- Closes the round well in a robot's turntable, through which fitters reach the screws of the waist drive.
- Datum: the well's floor, on the waist axis; x points to the rear.
- Well: 92 mm across. The roof round it has its ridge 54 mm above the floor at x = 0. It falls at 30° to the rear and by about 4.6° to the front.
- The upper arm sweeps close over the roof, so nothing may stand above it.
- Floor: two M3 threads at x = ±29 mm. A cable sleeve's flange, 50 mm across and 3 mm high, lies on the axis.
- Cables turn sideways inside the well and need its space.
- Indoors, IP40, no load but a hand; 150 a year.

Cables fill the well, so this can't be a solid plug. I make it a thin lid on two legs. The lid is 91 mm across, which leaves 0.5 mm all round, and it follows both slopes of the roof. It is 3.5 mm thick measured upright, and about 3 mm square to the steep side.

The legs carry it down to the floor's threads. They are 10 mm thick, but only 7.5 mm over the lowest 8 mm, because the sleeve's flange ends 4 mm from each screw; a 10 mm foot would stand on it. The screw heads sit deep inside the legs, 10 mm above the floor. Short M3 screws then do, and nothing shows above the roof.

A bent lid with two long hollow legs of unequal height suits sintered nylon, which needs neither mould nor glued joints.

The model, in CadQuery:

```python
"""Well cover. A plug that stands on the turntable's floor and follows its roof. The well's floor lies at z = 208 here."""

import math
import cadquery as cq

CLEAR = {2: 2.4, 2.5: 2.9, 3: 3.4, 4: 4.5, 5: 5.5, 6: 6.6, 8: 9}
DRUM = 189
RIDGE = 262
ROOF_FRONT = 254
ROOF_SLOPE = 30
TABLE_FLOOR = 208
WELL = 92
WELL_SCREWS = [(29, 0), (-29, 0)]


def rod(d, a, b, at=((0, 0),)):
    """Upright rods from z = a to z = b."""
    return cq.Workplane("XY", origin=(0, 0, a)).pushPoints(at).circle(d / 2).extrude(b - a)


def roof(drop=0):
    """The side view of the turntable: its back slopes away under the upper arm."""
    reach = DRUM / 2 + 5
    return (
        cq.Workplane("XZ")
        .polyline([
            (-reach, 150),
            (reach, 150),
            (reach, RIDGE - drop - reach * math.tan(math.radians(ROOF_SLOPE))),
            (0, RIDGE - drop),
            (-reach, ROOF_FRONT - drop),
        ])
        .close()
        .extrude(DRUM, both=True)
    )


legs = (
    rod(7.5, TABLE_FLOOR, TABLE_FLOOR + 8, WELL_SCREWS)
    .union(rod(10, TABLE_FLOOR + 8, RIDGE, WELL_SCREWS))
    .intersect(roof(1))
)

plug = (
    rod(WELL - 1, TABLE_FLOOR + 12, RIDGE + 1)
    .intersect(roof())
    .cut(roof(3.5))
    .union(legs)
    .cut(rod(CLEAR[3], TABLE_FLOOR, RIDGE, WELL_SCREWS))
    .cut(rod(6.5, TABLE_FLOOR + 10, RIDGE + 1, WELL_SCREWS))
)

result = plug
```
